Two square steel tubes slide one inside the other in a telescopic boom: the outer is 90 mm across inside, the inner 80 mm outside. Plastic pads, 70 × 16 mm and 4 mm thick, bear between them, each located by two 8 mm pegs 32 mm apart on its long centreline. Rolled tubes vary, and the pads wear. What is needed is a packing piece behind each pad that sets the sliding clearance and can be swapped for another thickness in service. A pair of pads presses with up to 9.6 kN, indoors but sometimes wet. At 16 a boom, that makes 2,400 a year.

The tubes leave 5 mm a side and the pad fills 4, so 1 mm remains for packing and clearance. I take 0.6 mm as the normal thickness, which leaves 0.4 mm a side for the tube to slide. The same outline can be cut from other sheet thicknesses, for a tight tube or a worn pad.

It has the pad's 70 × 16 mm outline with 3 mm corners, so it supports the pad everywhere and nothing protrudes into the sliding gap. The peg holes are 8.5 mm: the pegs must locate the pad, and the shim only has to drop over them.

Pressure is under 5 MPa, which any metal stands. Stainless 304 is chosen because rust on such thin sheet would change its thickness. Laser cutting needs no die, so a new thickness costs only a sheet.

CAD program (build123d, mm):

```python
"""Pad shim."""

from build123d import *

PAD_SCREW = (16, 22)
PAD, PAD_SHIM_T = (70, 16, 4), 0.6  # two to a face, astride the tube's seam; shims of 0 to 1.5 suit the tightest place in the bore and take up wear
PEG_D = 8
SIDES = (-1, 1)


def holes(d, *points):
    with Locations(*points):
        Circle(d / 2, mode=Mode.SUBTRACT)


t = PAD_SHIM_T
hole = PEG_D + 0.5

with BuildPart() as part:
    with BuildSketch():
        RectangleRounded(*PAD[:2], 3)
        holes(hole, *((s * PAD_SCREW[0], 0) for s in SIDES))
    extrude(amount=t)

result = part.part
```
